Please design the arm that holds a side camera on the robot's shoulder. There is one on each side.

The datum is the shoulder's top face; distances outward are from the robot's middle. The flank leans in 10 degrees and would meet the top face 241 out, but the corner is rounded at 22.

The arm's root lies under a deck, in a recess 121 wide and 2.5 deep that begins 76 out. Two M5 deck screws pass through it, 95 out and 44 apart. The deck ends 180 out.

The camera's mount is 78 across. Its axis is level, 55 below the datum, and meets the arm's outer face 258 out. It needs a 20 mm cable hole and two M4 screws 60 apart. A 5 mm spacer fills the gap to the flank. A cover panel starts 102 down the flank.

Camera and mount weigh 0.3 kg, and the view must not shake. 120 a year.

The recess allows 2.5 mm, and a thin arm has to stay stiff, so I choose steel over aluminium. It is laser-cut flat, then rolled once at 22 mm inside radius over the shoulder and powder coated black.

The strap is 120 wide and starts 82 out, inside the recess. Two 5.5 mm holes let the deck's screws clamp it. On the flank it runs parallel to the shell at 5 mm and ends 6 above the cover panel.

Between the deck and the camera I cut a window 72 wide, which leaves two bars of 24. They take the weight with ease: 3 N at about 100 mm is 0.3 N m, on a section modulus of 50 mm³, so 6 MPa. Set wide apart, the bars also resist twisting.

Below the window the sheet is whole, as a seat for the mount, with the 20 mm cable hole and two 4.5 mm holes. Lower corners are rounded 4, as people can reach them.

The part in FreeCAD (millimetres):

```python
"""Camera strap. Two black bars from under the deck, over the shoulder, to the side camera.

Drawn for the robot's left. z = 0 is the floor, so the shoulder's top face lies at z = 1003.
x runs outward from the robot's middle; y = 0 is the arm's own middle, 42 behind the robot's.
"""

import math
import FreeCAD as App
import Part
from FreeCAD import Vector

SIDES = (1, -1)
CLEAR = {3: 3.4, 4: 4.5, 5: 5.5, 6: 6.6, 8: 9}  # clearance holes, by thread


def sin(degrees):
    return math.sin(math.radians(degrees))


def cos(degrees):
    return math.cos(math.radians(degrees))


BODY_Z, SHOULDER_Z = 400, 1003
BODY_X = 347
FLANK_LEAN = 10
SHOULDER_R = 22
STRAP_Y, STRAP_W, STRAP_BAR, STRAP_T, STRAP_ROOT, STRAP_END, STRAP_GAP = 42, 120, 24, 2.5, 82, 516, 5
POD_Z = 948
POD_MOUNT_D = 78
POD_CABLE_D = 20
MOUNT_SCREWS = [(-30, 0), (30, 0)]
DECK_X = 180
DECK_SCREWS = [(side * 95, y) for y in (-50, STRAP_Y - 22, STRAP_Y + 22) for side in SIDES]  # all six of the deck's, with y from the robot's middle
FLANK_NORMAL = Vector(cos(FLANK_LEAN), 0, sin(FLANK_LEAN))
FLANK = App.Placement(
    Vector(BODY_X, 0, BODY_Z),
    App.Rotation(Vector(0, 1, 0), Vector(-sin(FLANK_LEAN), 0, cos(FLANK_LEAN)), FLANK_NORMAL),
)
STRAP_FACE = FLANK * App.Placement(Vector(0, 0, STRAP_GAP + STRAP_T), App.Rotation())
POD_ALONG = (POD_Z - STRAP_FACE.Base.z) / cos(FLANK_LEAN)  # where the side camera's axis meets the strap
MOUNT_FOOT = STRAP_FACE * App.Placement(Vector(0, POD_ALONG, 0), App.Rotation())
STRAP_MIDDLE = FLANK * App.Placement(Vector(0, 0, STRAP_GAP + STRAP_T / 2), App.Rotation())
STRAP_KNEE = (SHOULDER_Z + STRAP_T / 2 - STRAP_MIDDLE.Base.z) / cos(FLANK_LEAN)


def section():
    y = -STRAP_W / 2
    turn = 90 - FLANK_LEAN
    r = SHOULDER_R + STRAP_T / 2
    knee = STRAP_MIDDLE.multVec(Vector(0, STRAP_KNEE, 0))
    end = STRAP_MIDDLE.multVec(Vector(0, STRAP_END, 0))
    centre = Vector(knee.x - r * math.tan(math.radians(turn / 2)), y, knee.z - r)

    def side(radius, z, off):
        root = Vector(STRAP_ROOT, y, z)
        start, middle, stop = [centre + Vector(sin(a), 0, cos(a)) * radius for a in (0, turn / 2, turn)]
        tip = Vector(end.x, y, end.z) + FLANK_NORMAL * off
        edges = [
            Part.LineSegment(root, start).toShape(),
            Part.Arc(start, middle, stop).toShape(),
            Part.LineSegment(stop, tip).toShape(),
        ]
        return root, tip, edges

    root_in, tip_in, inner = side(SHOULDER_R, SHOULDER_Z, -STRAP_T / 2)
    root_out, tip_out, outer = side(SHOULDER_R + STRAP_T, SHOULDER_Z + STRAP_T, STRAP_T / 2)
    ends = [Part.LineSegment(tip_out, tip_in).toShape(), Part.LineSegment(root_in, root_out).toShape()]
    return Part.Face(Part.Wire(outer + [ends[0]] + inner[::-1] + [ends[1]]))


def rounded_box(length, width, height, radius, corner):
    box = Part.makeBox(length, width, height, corner)
    return box.makeFillet(radius, [e for e in box.Edges if e.BoundBox.ZLength > height / 2])


strap = section().extrude(Vector(0, STRAP_W, 0))
strap = strap.makeFillet(4, [e for e in strap.Edges if abs(e.Length - STRAP_T) < 1e-4 and e.CenterOfMass.z < POD_Z])

# the window between the bars, on the shoulder and down the flank
window_w = STRAP_W - 2 * STRAP_BAR
shoulder_window = rounded_box(STRAP_W, window_w, 2 * STRAP_T, 6, Vector(DECK_X, -window_w / 2, SHOULDER_Z - 1))
flank_window = rounded_box(
    window_w, STRAP_W, 4 * SHOULDER_R, 8, Vector(-window_w / 2, POD_MOUNT_D / 2 - 14, -2 * SHOULDER_R)
).transformed(MOUNT_FOOT.toMatrix())
strap = strap.cut(shoulder_window).cut(flank_window)

holes = [
    Part.makeCylinder(CLEAR[5] / 2, 3 * STRAP_T, Vector(x, y - STRAP_Y, SHOULDER_Z - STRAP_T))
    for x, y in DECK_SCREWS if x > 0 and y > 0
]
for x, y, d in [(0, 0, POD_CABLE_D)] + [(x, y, CLEAR[4]) for x, y in MOUNT_SCREWS]:
    holes.append(Part.makeCylinder(d / 2, 3 * STRAP_T, MOUNT_FOOT.multVec(Vector(x, y, -2 * STRAP_T)), FLANK_NORMAL))
for hole in holes:
    strap = strap.cut(hole)

result = strap.removeSplitter()
Part.show(result)
```
